Between a motor pinion and the gear on a worm runs an intermediate gear, free on a fixed pin. Design that gear.

- Driven gear: 22 teeth, module 1.25, pressure angle 20°, 12 mm wide, centres 28.125 mm away.
- Pinion: 22 teeth of the same module, cut with a profile shift of +0.5, centres 28.71 mm away.
- Drawn-cup needle bearing, 10 x 14 x 10 mm, pressed into the gear and running on a 10 mm pin.
- Thrust washers 16 mm across and 1 mm thick on both sides, in a space 14.4 mm long.
- Round bay of 34 mm.
- Tooth force 300 N steady, 450 N for a moment, at about 1,700 rpm, both ways, in oil splash.

Quantity: 300 a year.

The centre distance to the driven gear settles the tooth count: 2 × 28.125 / 1.25 - 22 = 23. That shares no factor with 22, so the same teeth do not keep meeting and wear spreads round. The tips measure 31.25 mm and clear the bay by 1.4 mm.

Every tooth is loaded on one flank by the pinion and on the other by the driven gear, so its root bends both ways each turn. I use 42CrMo4 and nitride it after hobbing, which hardens flanks and roots with little distortion.

The gear is a plain ring 12 mm wide. With two washers it leaves 0.4 mm of end play. The bore is 13.98 mm, ground after nitriding, because a drawn cup takes its roundness from its seat. The wall from there to the tooth roots is 5.8 mm, stiff enough to hold the thin cup round. Both bore edges are chamfered 0.5 mm to lead the cup in.

CAD program (build123d, mm):

```python
"""Idler gear."""

import math
from build123d import *

EDGE = 0.5
IDLER_BEARING = (10, 14, 10)
NEEDLE_GRIP = 0.02  # off the seat of a needle bearing
PRESSURE_ANGLE = 20
GEAR_MODULE = 1.25
IDLER_TEETH = 23
GEAR_W = 12
GEAR_BACKLASH = 0.06
GEAR_L = 18
UP = (Align.CENTER, Align.CENTER, Align.MIN)


def polar(r, angle):
    return r * math.cos(math.radians(angle)), r * math.sin(math.radians(angle))


def plain_ring(bore, outside, width):
    with BuildPart() as ring:
        Cylinder(outside / 2, width, align=UP)
        Hole(bore / 2)
    return ring.part


def tip_r(teeth, shift=0):
    return GEAR_MODULE * (teeth / 2 + 1 + shift)


def spur_teeth(teeth, z, shift=0):
    """Cuts involute teeth into a blank, from z up; one of them stands on +x."""
    pressure, tip = math.radians(PRESSURE_ANGLE), tip_r(teeth, shift)
    base, root = GEAR_MODULE * teeth / 2 * math.cos(pressure), tip - 2.25 * GEAR_MODULE
    at_base = (math.pi / 2 - 2 * shift * math.tan(pressure) + GEAR_BACKLASH / GEAR_MODULE) / teeth - math.tan(pressure) + pressure
    start = max(base, root + 0.4 * GEAR_MODULE)
    rolls = [(r, math.acos(min(base / r, 1))) for r in (start + (tip + EDGE - start) * k / 6 for k in range(7))]
    flanks = [[polar(r, side * math.degrees(at_base + math.tan(roll) - roll)) for r, roll in rolls] for side in (-1, 1)]
    with BuildSketch(mode=Mode.PRIVATE) as gap:
        with BuildLine():
            for flank in flanks:
                Spline(*flank)
            ThreePointArc(flanks[0][0], (root, 0), flanks[1][0])
            Line(flanks[0][-1], flanks[1][-1])
        make_face()
    with BuildSketch(Plane.XY.offset(z)) as gaps:
        with PolarLocations(0, teeth, 180 / teeth):
            add(gap.sketch)
    extrude(gaps.sketch, amount=GEAR_L, dir=(0, 0, 1), mode=Mode.SUBTRACT)


def idler_blank():
    with BuildPart() as blank:
        add(plain_ring(IDLER_BEARING[1] - NEEDLE_GRIP, 2 * tip_r(IDLER_TEETH), GEAR_W))
        chamfer(blank.edges().filter_by(GeomType.CIRCLE), EDGE)
    return blank.part


with BuildPart() as gear:
    add(idler_blank())
    spur_teeth(IDLER_TEETH, 0)

result = gear.part
```
